Right half of the gearbox that walks a toy robot. In mm from the hip axis: x forward, y up, z right from the joint face.

- Hip rod 5 at (0, 0) and link rod 4 at (−21.5, 4), both held tight.
- Crank journal 8 at (0, 25); its disc starts at z 13.3.
- Gear pins 2 × 18 at (0, 35.1) and (0, 42.95); their gears end at z 7.2 and 4.
- Motor: can 20.1, flats 15.1, length 25, boss 6.1; axis x −7.7, face at y 49.9, shaft down. Two terminals, 2 wide along z, stand 3 out of its top, 6.6 before and behind the axis.
- Screws 2.6 × 8 come through the left half at (−9, 11), (−12.5, 30), (9.3, 60).
- Torso boss: face x −17.5, screw at y 82, z 0.
- Leg hubs on the hip rod start at z 11.3.
- Worst loads: 7 N·m bending the hip rod; on the link rod 240 N at z 22 plus 90 N at z 35.
- 100,000 a year.

Rods, pins and journal all run along z, so an ABS half moulded in a two-plate tool gets every bore from the pull itself. The motor lies in the joint face, half in each case half, in a bed with three ribs.

The outer face is at z 11, 0.3 mm short of the leg hubs. Each rod is gripped only near that face, over 2.86 mm behind a 0.3 mm lead-in, in a bore 0.04 mm under its size; further in, the socket is 0.3 to 0.5 mm wider, so the rod enters freely. The journal's collar runs out to z 13, for 3.2 mm of bearing behind its lead-in. The pin bosses end 0.2 mm from their gears.

The hip rod's 7 N·m over 18.5 mm between grips is 380 N, or 26 MPa on its seat. The link rod is worse: about 620 N on 11.4 mm², 54 MPa. That may mark the ABS and has to be tested.

The part in FreeCAD (millimetres):

```python
"""Gearbox right."""

import math
import FreeCAD as App
import Part
from FreeCAD import Vector

WALL = 1.5
DRAFT, FINE = 1, 0.6  # degrees on walls; on ribs, bosses and pins
TALL = 70  # higher than any shell
PLAY = 0.1  # a side, between mouldings
GEAR_RUN = 0.15
TIGHT = 0.04
LEAD = 0.3  # the lead-in chamfer of a peg or bore
PILOT, CLEAR, BOSS = 2.1, 2.8, 5.5
SPIGOT, SPIGOT_H = 4.4, 1.5  # on each boss: it locates the other half
LINK_AT = (-21.5, 4)  # the levelling link's upper pivot from the hip: forward, up
HIP_ROD = 5
LINK_ROD = 4
PIN = 2
MODULE = 0.5
BACKLASH = 0.1
PINION, WORM_WHEEL, SECOND_WHEEL, OUTPUT_WHEEL = 10, 20, 21, 30  # teeth; with the single-start worm 126:1
CRANK_Y = 25
JOURNAL = 8
SECOND_Y = CRANK_Y + MODULE * (PINION + OUTPUT_WHEEL) / 2 + BACKLASH
FIRST_Y = SECOND_Y + MODULE * (PINION + SECOND_WHEEL) / 2 + BACKLASH
WORM_D = 5.2
MOTOR_X, MOTOR_Y = -(MODULE * WORM_WHEEL + WORM_D) / 2 - BACKLASH, 49.9
MOTOR_D = 20.1
MOTOR_FLATS = 15.1
MOTOR_L = 25
MOTOR_BOSS = 6.1
CASE_H, CASE_BACK, CASE_TOP = 11, -20.5, MOTOR_Y + MOTOR_L + 1.8
CASE = [(7.5, -7, 5), (10.3, 18), (10.3, 48), (13.5, 53, 3), (13.5, CASE_TOP, 3), (CASE_BACK, CASE_TOP, 3), (CASE_BACK, 16),
    (-28.2, 10, 3), (-28.2, -2.5, 3), (-11, -7, 5)]
ROD_GRIP = 3  # of each rod, at both outer walls of the case
CASE_SCREWS = [(-9, 11, 0, 8.5), (-12.5, 30, 0, 8.5), (9.3, 60, 0, 8.5)]
CASE_EAR, CASE_EAR_AT = 82, -17.5  # the ear that is screwed to the torso
GEAR_PIN_L = 18
CRANK_Z = (8.8, 13.3, 15.9)


def oblong(x0, x1, y0, y1):
    return [(x0, y0), (x1, y0), (x1, y1), (x0, y1)]


def tan(degrees):
    return math.tan(math.radians(degrees))


def outline(points, z=0, inset=0):
    """A closed wire at height z through counter-clockwise corners (x, y) or (x, y, radius), drawn in by inset."""
    spots = [Vector(p[0], p[1], z) for p in points]
    corners = []
    for k, p in enumerate(spots):
        a = (p - spots[k - 1]).normalize()
        b = (spots[(k + 1) % len(spots)] - p).normalize()
        turn, along = a.cross(b).z, 1 + a.dot(b)
        p = p + Vector(0, 0, 1).cross(a + b) * (inset / along)
        if len(points[k]) == 3:
            radius = max(points[k][2] - inset, 0.2)
            reach = radius * turn / along
            middle = p + (b - a).normalize() * (math.hypot(radius, reach) - radius)
            corners.append([p - a * reach, middle, p + b * reach])
        else:
            corners.append([p])
    edges = []
    for corner, following in zip(corners, corners[1:] + corners[:1]):
        if len(corner) == 3:
            edges.append(Part.Arc(*corner).toShape())
        edges.append(Part.LineSegment(corner[-1], following[0]).toShape())
    return Part.Wire(edges)


def pad(points, z0, z1, draft=DRAFT, bevel=0, inset=0):
    """An outline extruded from z0 to z1. It narrows upward by draft (widens, if negative); its top edge may have a bevel."""
    levels = [(z0, 0), (z1 - bevel, 0), (z1, bevel)] if bevel else [(z0, 0), (z1, 0)]
    wires = [outline(points, z, inset + more + (z - z0) * tan(draft)) for z, more in levels]
    return Part.makeLoft(wires, True, True)


def rib(x0, x1, y0, y1, tip=0):
    """A rib that hangs from a shell's roof down to tip."""
    return pad(oblong(x0, x1, y0, y1), tip, TALL, -FINE)


def post(x, y, d, z0, z1, draft=FINE):
    return Part.makeCone(d / 2, d / 2 - (z1 - z0) * tan(draft), z1 - z0, Vector(x, y, z0))


def roll(profile, origin, axis):
    """Points (along, radius) revolved about a level axis."""
    rim = [(profile[0][0], 0), *profile, (profile[-1][0], 0)]
    points = [origin + axis * s - Vector(0, 0, r) for s, r in rim]
    return Part.Face(Part.makePolygon(points + points[:1])).revolve(origin, axis, 360)


def spun(x, y, profile):
    """Points (z, radius) revolved about an upright axis."""
    rim = [(profile[0][0], 0), *profile, (profile[-1][0], 0)]
    points = [Vector(x + r, y, z) for z, r in rim]
    return Part.Face(Part.makePolygon(points + points[:1])).revolve(Vector(x, y, 0), Vector(0, 0, 1), 360)


def peg(x, y, d, tip, root):
    """A straight peg with a lead-in at its tip."""
    return spun(x, y, [(tip, d / 2 - LEAD), (tip + LEAD, d / 2), (root, d / 2)])


def bore(x, y, d, mouth, floor):
    """A straight hole with a lead-in at its mouth."""
    return spun(x, y, [(mouth + 0.1, d / 2 + LEAD + 0.1), (mouth - LEAD, d / 2), (floor, d / 2)])


def parting():
    """The core's steel under the parting plane."""
    return Part.makeBox(400, 400, 60, Vector(-200, -200, -60))


def bosses(screws):
    """Screw bosses, with spigot and pilot hole."""
    return [post(x, y, BOSS, low, TALL, -FINE).fuse(peg(x, y, SPIGOT, low - SPIGOT_H, low + 1)).cut(post(x, y, PILOT, low - 2, low + deep))
        for x, y, low, deep in screws]


def stock():
    """Plastic under the parting plane, from which pockets in the core form spigots, pegs and lugs."""
    return Part.makeBox(380, 380, 55, Vector(-190, -190, -55.2))


gear_bosses = [(FIRST_Y, 4.2), (SECOND_Y, 7.4)]
rods, bearing = [(0, 0, HIP_ROD), (*LINK_AT, LINK_ROD)], CRANK_Z[1] - 0.3
cradle = [(MOTOR_Y - 1.35, MOTOR_BOSS / 2 + 2), *((MOTOR_Y + at, MOTOR_D / 2 + 1.2) for at in (3.4, 17))]

skin = pad(CASE, -1, CASE_H, bevel=0.5).fuse([
    pad(oblong(CASE_EAR_AT, CASE_EAR_AT + WALL + 0.2, CASE_TOP - 1, CASE_EAR + 4), -1, 5, FINE),
    stock(),
    post(0, CRANK_Y, JOURNAL + 2 * WALL, CASE_H - 1, bearing),
])
skin = skin.cut([bore(0, CRANK_Y, JOURNAL + GEAR_RUN, bearing, 5),
    *(bore(x, y, d - TIGHT, CASE_H, CASE_H - ROD_GRIP - 1) for x, y, d in rods)])

core = parting().fuse(pad(CASE, -1, CASE_H - WALL, inset=WALL))
core = core.cut([post(x, y, d + 2 * WALL, 0, TALL, -FINE) for x, y, d in rods])
core = core.fuse([spun(x, y, [(-1, d / 2 + 0.25), (CASE_H - ROD_GRIP - 0.5, d / 2 + 0.15), (CASE_H - ROD_GRIP, d / 2 - 0.1)])
    for x, y, d in rods])
core = core.cut([post(0, y, PIN + 2, z, TALL, -FINE).cut([
    post(0, y, PIN + 1.6 * PLAY, z - 1, GEAR_PIN_L / 2 + 0.3),
    post(0, y, PIN + 1.2, z - 0.1, z + 0.7, 45),
]) for y, z in gear_bosses])
# the motor's cradle; the rib at its face stops short of the worm wheel
core = core.cut([rib(CASE_BACK, MOTOR_X + reach, y, y + 1.2) for y, reach in cradle])
core = core.cut(bosses(CASE_SCREWS))

motor_at, motor_axis = Vector(MOTOR_X, MOTOR_Y, 0), Vector(0, 1, 0)
motor = roll([(1, MOTOR_D / 2 + PLAY / 2), (MOTOR_L - 2, MOTOR_D / 2 + PLAY / 2)], motor_at, motor_axis)
motor = motor.cut(Part.makeBox(300, 300, 100, Vector(-150, -150, MOTOR_FLATS / 2 + PLAY / 2)))
core = core.fuse(motor)
core = core.fuse(roll([(-3, MOTOR_BOSS / 2 + PLAY / 2), (1, MOTOR_BOSS / 2 + PLAY / 2)], motor_at, motor_axis))
core = core.fuse([
    pad(oblong(MOTOR_X - 7.6, MOTOR_X + 7.6, CASE_TOP - 3, CASE_TOP + 2), -1, 3.4),  # for the motor's terminals
    roll([(-3, CLEAR / 2), (3, CLEAR / 2)], Vector(CASE_EAR_AT, CASE_EAR, 0), Vector(1, 0, 0)),  # for the ear's screw
])

result = skin.cut(core).removeSplitter()
Part.show(result)
```
